A 2.1 kg indoor quadrotor stands on four of these, one under each motor arm. Sizes in mm, x outward from the aircraft's middle, z from the floor, the leg's mid-plane at y = 0.

- Arm above: its underside runs from (202, 192) up to (216, 198), then level past x = 242.
- From it hangs a fin 5.8 thick, with corners (205, 153), (214.5, 153) and (223, 192).
- Two M3 bolts cross the fin at (210, 181) and (210, 159).
- Motor screws beside the leg must come out with the leg in place. Their heads begin 4.7 from the mid-plane.
- The foot stands at about x = 182.
- Load: 41 N straight up on one foot in a hard landing.
- Must be replaceable with hand tools.
- Forty a year, used indoors.

The motor screws limit the thickness, so the leg is 9 mm thick, 4.5 mm each side of its middle. I print it on its side in PA12 powder, where the fin's pocket needs no support. The pocket follows the fin with 0.15 mm of play, which leaves cheeks of 1.45 mm. The leg's top bears on the arm's underside. The foot stands 20 mm inside that face, so fin and bolts also take a couple of 0.8 N m.

The leg widens from 7.5 mm at the foot to 40 mm at the top. Four large windows leave walls of 2.3 mm inside and 2.6 mm outside. With 41 N on the foot, the inner wall carries about 76 N on 20.7 mm², under 4 MPa of direct stress.

Sideways it is weak. About 20 N across the foot brings the walls beside the top window to some 46 MPa, close to what PA12 stands. I accept that, since two bolts change a leg.

The model, in build123d:

```python
"""Leg."""

from build123d import *

ARM_TOP = 203
M3_CLEAR = 3.4
ARM_H = 11
PAD_T = 5
RAMP_START, RAMP_END = 202, 216  # the underside rises from the beam to the motor pad
FIN_T, FIN_INNER, FIN_OUTER, FIN_TIP, FIN_H = 5.8, 205, 223, 214.5, 50
LEG_T, LEG_WALL, LEG_PLAY = 9, 2.3, 0.15
LEG_INNER = [(178.5, 0), (197, 143), (RAMP_START, ARM_TOP - ARM_H)]
LEG_OUTER = [(186, 0), (212, 121), (230, 174), (242, ARM_TOP - PAD_T)]
LEG_WINDOWS = [(17, 45), (52, 76), (89, 119), (127, 148)]
LEG_BOLTS = [(210, 181), (210, 159)]
LEG_SEAM, LEG_SEAM_W, LEG_SEAM_DEPTH = [(229, 180), (216.5, 151)], 0.8, 0.4


def along(line, z):
    """x of a broken line of (x, z) points at height z."""
    (x0, z0), (x1, z1) = next(pair for pair in zip(line, line[1:]) if pair[1][1] >= z)
    return x0 + (x1 - x0) * (z - z0) / (z1 - z0)


def outline(points, radius=0):
    """A polygon, its corners rounded."""
    area = sum(a[0] * b[1] - b[0] * a[1] for a, b in zip(points, [*points[1:], points[0]]))
    with BuildSketch(mode=Mode.PRIVATE) as sketch:
        Polygon(*(points if area > 0 else points[::-1]), align=None)
        if radius:
            fillet(sketch.vertices(), radius)
    return sketch.sketch


def fin_outline(top, play):
    """The fin under the motor pad, on which the leg is bolted."""
    low = top - FIN_H - play
    return outline([(FIN_INNER - play, top - 4), (FIN_INNER - play, low), (FIN_TIP + play, low), (FIN_OUTER + play, top - ARM_H), (FIN_OUTER + play, top - 4)])


with BuildPart() as leg:
    with BuildSketch(Plane.XZ) as side:
        add(outline([*LEG_OUTER, (RAMP_END, ARM_TOP - PAD_T), *reversed(LEG_INNER)]))
        fillet(side.vertices().group_by(Axis.Y)[0], 1.5)
        for low, high in LEG_WINDOWS:
            corners = [(along(LEG_INNER, z) + LEG_WALL, z) for z in (low, high)] + [(along(LEG_OUTER, z) - LEG_WALL - 0.3, z) for z in (high, low)]
            add(outline(corners, min(3.5, (corners[3][0] - corners[0][0]) * 0.4)), mode=Mode.SUBTRACT)
        add(outline([(208, 171), (211.5, 163), (218, 171)], 1), mode=Mode.SUBTRACT)
        add(outline([(216, 180), (225, 180), (227, 188), (216, 188)], 1), mode=Mode.SUBTRACT)
        with Locations(*LEG_BOLTS):
            Circle(M3_CLEAR / 2, mode=Mode.SUBTRACT)
    extrude(amount=LEG_T / 2, both=True)
    with BuildSketch(Plane.XZ):
        add(fin_outline(ARM_TOP, LEG_PLAY))
    extrude(amount=FIN_T / 2 + LEG_PLAY, both=True, mode=Mode.SUBTRACT)
    # the seam beside the cheeks that hold the fin
    for start in (-LEG_T / 2, LEG_T / 2 - LEG_SEAM_DEPTH):
        with BuildSketch(Plane.XZ.offset(start)):
            SlotCenterPoint((Vector(LEG_SEAM[0]) + Vector(LEG_SEAM[1])) / 2, LEG_SEAM[1], LEG_SEAM_W)
        extrude(amount=LEG_SEAM_DEPTH, mode=Mode.SUBTRACT)

result = leg.part
```
